On a drone's back, aerials are screwed by hand onto SMA sockets with a 6.3 mm thread, which pass through a 1.4 mm plastic skin exactly where its two halves meet. This part, 120 a year, lies under the skin, ties the halves together round the socket and takes the twist and knocks of the aerial; the tapes that join the seam elsewhere stop 16 mm before and behind the socket's axis, and the socket's body reaches 12 mm below the outer surface, from -20 to 40 °C.

A thin skin with a seam through the hole can't hold a socket by itself. I put a round doubler under it, 26 mm across, which stays 3 mm clear of the tapes at either end. It has about 500 mm² of bond, spread over both halves of the skin.

It is about 4.5 mm thick, three times the skin, so the socket is potted over a useful length and the aerial's sideways knocks go into the bond. The bore is 6.5 mm, which leaves 0.1 mm of resin round the thread.

The upper face follows the slight curve of the roof, 0.15 mm below the skin, so the glue line is even. Printed PA12 gives that curved face at no extra work. The part is hidden and stays unpainted.

The part in build123d (millimetres):

```python
"""Aerial seat."""

import math
from functools import cache
from build123d import *

POD_SKIN = 1.4
BOND = 0.15  # bond line between a skin and what is bonded to it
DRAFT = math.tan(math.radians(2))  # on both sides of the parting of pod and booms
POD = [(-671, 2, 324, 322, 320, 2, 2), (-666, 17, 336, 322, 312, 2.1, 2.3), (-652, 33, 351, 322, 303, 2.2, 2.7),
       (-629, 50, 366, 323, 292, 2.3, 3), (-560, 80, 395, 331, 261, 2.4, 3.4), (-450, 105, 421, 347, 224, 2.4, 3.5),
       (-300, 120, 443, 368, 192, 2.4, 3.5), (-120, 124, 455, 386, 182, 2.4, 3.5), (90, 124, 457, 389, 180, 2.4, 3.5),
       (295, 120, 448, 382, 184, 2.4, 3.5), (460, 114, 429, 370, 200, 2.4, 3.5), (585, 101, 402, 358, 227, 2.4, 3.3),
       (660, 77, 378, 349, 259, 2.3, 3), (695, 45, 362, 344, 294, 2.2, 2.5), (706, 19, 350, 341, 321, 2.1, 2.2),
       (708, 2, 342, 340, 338, 2, 2)]
POD_LEAN = (0.06, 0.14)  # how the flanks lean in above and below the chine
BOOM = [(-574, 2, 327, 325, 323, 2, 2), (-571, 10, 336, 325, 319, 2, 2.4), (-560, 23, 349, 326, 316, 2.1, 3.2),
        (-530, 42, 369, 328, 313, 2.2, 5), (-485, 52, 381, 332, 312, 2.4, 6), (-448, 45, 385, 338, 312, 2.8, 6),
        (-425, 34, 386, 344, 312, 3.2, 5), (-395, 27, 387, 349, 312, 3.8, 4.5), (-320, 26, 389, 351, 312, 4, 4.5),
        (-250, 26, 391, 356, 321, 4, 4), (-175, 26, 392, 361, 331, 4, 4), (-115, 26, 392, 358, 326, 4.2, 4.2),
        (-50, 26, 392, 356, 321, 4.5, 4.5), (480, 26, 392, 356, 321, 4.5, 4.5), (590, 26, 392, 356, 319, 4.5, 4.5),
        (645, 29, 392, 352, 314, 4.5, 5), (678, 44, 392, 348, 312, 4.5, 6), (712, 52, 392, 346, 312, 4.5, 6),
        (746, 44, 392, 348, 312, 4.5, 6), (782, 29, 391, 352, 313, 4.5, 5), (830, 26, 390, 353, 314, 4.5, 4.5),
        (920, 26, 389, 354, 317, 4.2, 4.2), (1040, 27, 388, 360, 333, 3.6, 3.4), (1140, 30, 388, 357, 325, 3, 2.8),
        (1240, 33, 389, 356, 320, 2.3, 2.3), (1320, 33, 390, 356, 322, 2, 2), (1405, 33, 390, 356, 322, 2, 2)]
SEAT = 0.2  # a bonded seat in plywood or a printed piece is this much wider
AERIALS, SMA_D = (72, 247), 6.3  # SMA jack, 1/4-36 UNS


def turned(*profile):
    """A piece turned about z from its half section (radius, z)."""
    with BuildPart() as piece:
        with BuildSketch(Plane.XZ):
            Polygon(*profile, align=None)
        revolve(axis=Axis.Z)
    return piece.part


def facing(origin, z_dir, x_dir=None):
    return Plane(origin, x_dir=x_dir, z_dir=z_dir).location


def curve(points):
    return Edge.make_spline(points, parameters=list(range(len(points))))


def solve(function, value, low, high):
    """Where a steadily rising or falling function takes the value."""
    rising = function(high) > function(low)
    for _ in range(30):
        middle = (low + high) / 2
        low, high = (middle, high) if (function(middle) < value) == rising else (low, middle)
    return middle


def faired(rows):
    """Gives the row at any share of the way from the first row to the last, on a smooth curve that never overshoots them."""
    steps = [math.hypot(b[0] - a[0], max(abs(v - u) for u, v in zip(a[1:5], b[1:5]))) for a, b in zip(rows, rows[1:])]
    rates = [[(v - u) / h for u, v in zip(a, b)] for a, b, h in zip(rows, rows[1:], steps)]
    slopes = [rates[0], *([2 * p * q / (p + q) if p * q > 0 else 0 for p, q in zip(a, b)] for a, b in zip(rates, rates[1:])), rates[-1]]

    @cache
    def row(share):
        run, k = share * sum(steps), 0
        while k < len(steps) - 1 and run > steps[k]:
            run, k = run - steps[k], k + 1
        t, h = run / steps[k], steps[k]
        return [(1 + 2 * t) * (1 - t) ** 2 * a + t * (1 - t) ** 2 * h * p + t * t * (3 - 2 * t) * b + t * t * (t - 1) * h * q
                for a, b, p, q in zip(rows[k], rows[k + 1], slopes[k], slopes[k + 1])]
    return row


HULLS = {"pod": (70, faired(POD), POD_LEAN), "boom": (130, faired(BOOM), (0, 0))}  # sections, rows, lean


@cache
def hull_point(name, share, turn, side):
    """A point on the port half of the pod or boom, and its outward normal; turn runs from the flank to the top (side 1) or the keel (-1)."""
    _, row, lean = HULLS[name]

    def at(along, angle):
        y, half, top, mid, keel, *full = row(along)
        n, c, s = full[side < 0], math.cos(angle), math.sin(angle)
        r = (abs(c) ** n + abs(s) ** n) ** (-1 / n)
        high = abs((top if side > 0 else keel) - mid) - DRAFT * half * r * c
        return Vector(half * r * c * (1 - lean[side < 0] * r * s), y, mid + side * high * r * s)
    aft, around = at(share + 1e-3, turn) - at(share - 1e-3, turn), at(share, turn + 0.01) - at(share, turn - 0.01)
    return at(share, turn), aft.cross(around).normalized() * side


@cache
def share_at(name, y):
    return solve(lambda share: HULLS[name][1](share)[0], y, 0, 1)


def hull_section(name, share, inset, flat=False, count=10):
    """The port half of a section, as its upper and lower points, moved inward by inset: square to the skin, or within their plane if flat."""
    upper, lower = [[hull_point(name, share, math.pi / 2 * k / count, side) for k in range(count + 1)] for side in (1, -1)]
    upper[0] = lower[0] = (upper[0][0], (upper[0][1] + lower[0][1]).normalized())
    for quarter in (upper, lower):
        quarter[-1] = (quarter[-1][0], Vector(0, quarter[-1][1].Y, quarter[-1][1].Z).normalized())
    if flat:
        return [[p - Vector(n.X, 0, n.Z) * (inset / (n.X ** 2 + n.Z ** 2)) for p, n in quarter] for quarter in (upper, lower)]
    return [[p - n * inset for p, n in quarter] for quarter in (upper, lower)]


def hull_wire(upper, lower):
    across = lambda points: [Vector(-p.X, p.Y, p.Z) for p in points]
    return Wire([curve(upper), curve(across(upper[::-1])), curve(across(lower)), curve(lower[::-1])])


@cache
def hull(name, inset=0.0, past=0.0):
    """The pod or boom as a solid, or the room inside a wall of inset; its aft end runs on by past."""
    count = HULLS[name][0]
    sections = [hull_section(name, k / count, inset) for k in range(count + 1)]
    for k, more in ((0, 0), (-1, past)):
        y = sections[k][0][0].Y + more
        sections[k] = [[Vector(p.X, y, p.Z) for p in quarter] for quarter in sections[k]]
    return Solid.make_loft([hull_wire(*section) for section in sections])


def crown(y, side=1):
    """A place on the pod's top or keel, its z along the outward normal."""
    at, normal = hull_point("pod", share_at("pod", y), math.pi / 2, side)
    return facing((0, at.Y, at.Z), (0, normal.Y, normal.Z), (1, 0, 0))


def make_tube(d, inside, length):
    """Stock tube, or any plain sleeve, from z = 0."""
    return turned((inside / 2, 0), (d / 2, 0), (d / 2, length), (inside / 2, length))


@cache
def make_aerial_seat():
    """A doubler across the seam, into which an aerial's socket is potted"""
    at = crown(AERIALS[1])
    with BuildPart() as seat:
        add(at * Pos(0, 0, -6) * make_tube(26, SMA_D + SEAT, 6))
        add(hull("pod", POD_SKIN + BOND), mode=Mode.INTERSECT)
    return at.inverse() * seat.part


result = make_aerial_seat()
```
